Please design the pad on which a benchtop laboratory machine stands. There are four to a machine, 600 a year.

Heights are from the bench. An M6 x 35 button-head screw stands head down in the pad and runs up into a nut in the machine's floor, whose underside is at 30 mm. The head is 11.4 mm across and 3.3 mm high and must not touch the bench. A locking sleeve, 28 mm across, sits on the same screw above the pad. Its lower face is at 13 mm and has a recess 12.5 mm wide and 4 mm deep.

People level the machine by turning the pad with their fingers, raising it by up to 3 mm; the screw has to turn with the pad and stay covered. The loaded machine may rock onto two feet, which puts 445 N on one pad. Spilt 70% ethanol reaches it.

The pad is a round piece that slides on the bench when fingers turn it. Acetal does not scratch the bench and stands ethanol. At 600 a year it is turned from bar, without a mould.

The body is 26 mm across and 12 mm high, just inside the sleeve's outline. A recess 12 mm wide and 3.5 mm deep holds the screw head 0.2 mm off the bench. The bore is tapped M6, and the head is tightened against the recess, so pad and screw turn together.

The weight passes from screw to pad through 12.5 mm of thread: 445 / (π x 6 x 12.5 / 2) = 3.8 MPa in shear, little for acetal. The ring on the bench, 24 mm outside and 12 mm inside, presses with 445 / 339 = 1.3 MPa.

A boss 12 mm across and 4 mm high enters the sleeve's recess by 3 mm. It hides the screw over the whole 3 mm of levelling.

CAD program (OpenSCAD, mm):

```openscad
// Foot pad.

$fn = 96;

PAD_D = 26;
PAD_H = 12;
PAD_RECESS = [12, 3.5];  // diameter, depth
PAD_BOSS = [12, 4];      // diameter, height above the pad
CHAMFER = 0.5;
HOLE_D = 6;
eps = 0.01;

// Upright cylinder with its bottom and top edges chamfered.
module chamfered_cylinder(d, h, bottom = 0, top = 0) {
    r = d / 2;
    rotate_extrude()
        polygon(concat(
            [[0, 0]],
            bottom > 0 ? [[r - bottom, 0], [r, bottom]] : [[r, 0]],
            top > 0 ? [[r, h - top], [r - top, h]] : [[r, h]],
            [[0, h]]
        ));
}

difference() {
    union() {
        chamfered_cylinder(PAD_D, PAD_H, bottom = 2 * CHAMFER, top = 2 * CHAMFER);
        chamfered_cylinder(PAD_BOSS[0], PAD_H + PAD_BOSS[1], top = CHAMFER);
    }

    // tapped M6
    translate([0, 0, -eps])
        cylinder(d = HOLE_D, h = PAD_H + PAD_BOSS[1] + 2 * eps);

    // recess in the underside
    translate([0, 0, -eps])
        cylinder(d = PAD_RECESS[0], h = PAD_RECESS[1] + eps);
}
```
